Job: close the rear of a mower's floating cover and catch the chassis when the cover is lifted. Datum: ground under the rear axle, y to the tail, z up, in mm.

The cover's bosses face down at (±64, 135, 198) and (±112, 114, 198) for 4.2 mm screws. Its rim runs in side view from (−89.5, 208) to (119, 218.5), then falls to the tail at y = 163. A wheel-arch trim, 3 thick, lies under the rim ahead of y = 118.

The chassis ends at y = 116, with a rim to 122. A lug on it, x ±12, reaches y = 139 with its underside at z = 132. The cover may float 8 mm sideways and forward and rise 6 mm; your part stops it just beyond. The lug then loads it with up to 100 N.

Below is a carrying handle, x ±62, y 126 to 136, top at z = 82: leave room for a gloved hand. Wheels start at x = ±151. It goes on last, from behind. 20,000 a year, outdoors.

The panel has to stop the cover in three directions, so its inside holds a small cage for the chassis lug. A toe lies 6 mm under the lug and ends 8.5 mm behind the chassis wall. A cheek on each side leaves about 8.5 mm. The cheeks join the toe and act as deep ribs for it.

Four tabs meet the cover's bosses. Even if the inner two carry the whole load, 50 N each at 15 mm, a tab sees about 26 MPa, and ASA yields near 45. Their screw slots are open to the front. The panel can therefore be pushed on from behind, and the injection mould draws the same way without slides.

The rear edge ends at z = 114, which leaves 32 mm above the handle for the hand. The sides lean in by 5° toward the ground and stay more than 9 mm from the wheels, so the float never reaches them. Wings run forward under the trims to y = 58. Walls are 3 mm.

The model, in CadQuery:

```python
"""Tail panel."""

from math import radians, tan
import cadquery as cq

WALL = 3
CLEAR_D = 4.5
ROOT_R = 1.2
RIDGE_Y = -22
HEIGHT = 259
HAUNCH_Y = 119
HAUNCH_Z = 222.5
TAIL_Y = 163
TAIL_BOW = (75, 148)
ARCH_TOP_Y = -89.5
ARCH_TOP_Z = 208
TAIL_RIM = 4
TAIL_X, TAIL_CORNER_Y, TAIL_LEAN, TAIL_FOOT_Z, TAIL_EDGE_Z, TAIL_WING_Y = 141.5, 117, 5, 96, 114, 58
TAIL_SCREWS, TAIL_TAB_Z = [(64, 135), (112, 114)], 198
TAIL_LUG_W = 24
TUB = [(48, -362), (116, -78), (116, 80), (70, 116)]
TUB_FLANGE = 6
POST_LIFT = 6
FLOAT = 8
FLOAT_STOP = FLOAT + 0.5


def lean(height, draft):
    return abs(height) * tan(radians(draft))


def pairs(points):
    """Each point and its mirror image on the right side."""
    return [(side * p[0], *p[1:]) for p in points for side in (1, -1)]


def rib(w, h, x, z, root_y, tip_y, draft=0.6):
    """A rectangular rib, w along x and h along z, narrowing by its draft from root_y forward to tip_y."""
    return cq.Workplane("XZ", origin=(x, root_y, z)).rect(w, h).extrude(root_y - tip_y, taper=draft)


DECK_FALL = (HEIGHT - HAUNCH_Z) / (HAUNCH_Y - RIDGE_Y)


def deck_z(y):
    return HEIGHT - DECK_FALL * (y - RIDGE_Y)


def lip_z(y):
    return ARCH_TOP_Z + (HAUNCH_Z - TAIL_RIM - ARCH_TOP_Z) * (y - ARCH_TOP_Y) / (HAUNCH_Y - ARCH_TOP_Y)


def tail_outline(x, corner_y, bow, tip_y, z, front_y, flare=0):
    """Two arcs that meet in a crease at the tail."""
    return (
        cq.Workplane("XY", origin=(0, 0, z))
        .moveTo(x + flare, front_y)
        .lineTo(x, corner_y)
        .threePointArc(bow, (0, tip_y))
        .threePointArc((-bow[0], bow[1]), (-x, corner_y))
        .lineTo(-x - flare, front_y)
        .close()
        .val()
    )


def tail_body(under=0):
    sections = []
    for z in (80, 230):
        back = lean(HAUNCH_Z - 10 - z, TAIL_LEAN) * (1 if z < HAUNCH_Z else -1)
        sections.append(tail_outline(
            TAIL_X - back - under,
            TAIL_CORNER_Y - under * 0.7,
            (TAIL_BOW[0], TAIL_BOW[1] - 1.5 - back * 0.6 - under),
            TAIL_Y - 1.5 - back * 0.7 - under,
            z, 40, 0.9,
        ))
    body = cq.Workplane(obj=cq.Solid.makeLoft(sections, True))
    if under == WALL:  # round inside its corners
        body = body.edges().filter(
            lambda e: abs(e.Center().x) > 100
            and e.Center().y > TAIL_WING_Y
            and TAIL_FOOT_Z < e.Center().z < HAUNCH_Z
        ).fillet(WALL)
    return body


TAIL_LUG_Z = 132
TAIL_FRONT_EDGE = [
    (HAUNCH_Y - 0.8, lip_z(HAUNCH_Y - 0.8)),
    (HAUNCH_Y - 0.8, lip_z(HAUNCH_Y - 0.8) - WALL),
    (TAIL_WING_Y, lip_z(TAIL_WING_Y) - WALL),
    (TAIL_WING_Y, lip_z(TAIL_WING_Y) - WALL - 9),
    (TAIL_WING_Y + 35, TAIL_FOOT_Z + 1),
    (TAIL_CORNER_Y - 3, TAIL_FOOT_Z),
]
TAIL_REAR_EDGE = [
    (TAIL_CORNER_Y + 3, TAIL_FOOT_Z + 1),
    (TAIL_CORNER_Y + 11, TAIL_EDGE_Z),
    (180, TAIL_EDGE_Z + 2),
    (180, deck_z(180) - TAIL_RIM),
    (HAUNCH_Y, lip_z(HAUNCH_Y)),
]


def make_tail_panel():
    ribs = []
    for x, y in pairs(TAIL_SCREWS):  # slotted tabs
        tab = rib(16.6, WALL + 2 * lean(31, 0.6), x, TAIL_TAB_Z - WALL / 2, y + 34, y - 6)
        slot = (
            cq.Workplane("XY")
            .box(CLEAR_D, 12 + CLEAR_D, 5, centered=(True, True, False))
            .edges("|Z").fillet(2.2)
            .translate((x, y - 6, TAIL_TAB_Z - 4))
        )
        ribs.append(tab.cut(slot))

    # a toe under the chassis' tail lug, and a cheek on each side of it: they stop the floating shell upward, sideways and forward
    toe_z, cheek_x = TAIL_LUG_Z - POST_LIFT, TAIL_LUG_W / 2 + FLOAT_STOP + 1.2
    toe_y = TUB[-1][1] + FLOAT_STOP
    cheek_y = toe_y + TUB_FLANGE
    ribs.append(rib(2 * cheek_x + 2, 3.4, 0, toe_z - 1.5, toe_y + 38, toe_y))
    for side in (1, -1):
        ribs.append(rib(2.8, 8, side * cheek_x / 2, toe_z - 5.5, toe_y + 38, toe_y + 1))
        ribs.append(rib(3, 32, side * cheek_x, toe_z + 8, cheek_y + 32, cheek_y))

    shell = tail_body().cut(tail_body(WALL))
    panel = ribs[0]
    for other in ribs[1:]:
        panel = panel.union(other)
    panel = panel.intersect(tail_body(WALL / 2)).union(shell)

    pieces = [piece.val() for piece in (shell, *ribs)]

    def is_root(edge):
        """An edge where two pieces meet, unless it runs straight across the panel."""
        if abs(edge.startPoint().y - edge.endPoint().y) <= 0.01:
            return False
        middle = cq.Vertex.makeVertex(*edge.positionAt(0.5).toTuple())
        return sum(piece.distance(middle) < 0.01 for piece in pieces) >= 2

    panel = panel.edges().filter(is_root).fillet(ROOT_R)
    side_profile = (
        cq.Workplane("YZ")
        .polyline([*TAIL_FRONT_EDGE, *TAIL_REAR_EDGE])
        .close()
        .extrude(260, both=True)
    )
    return panel.intersect(side_profile)


result = make_tail_panel()
```
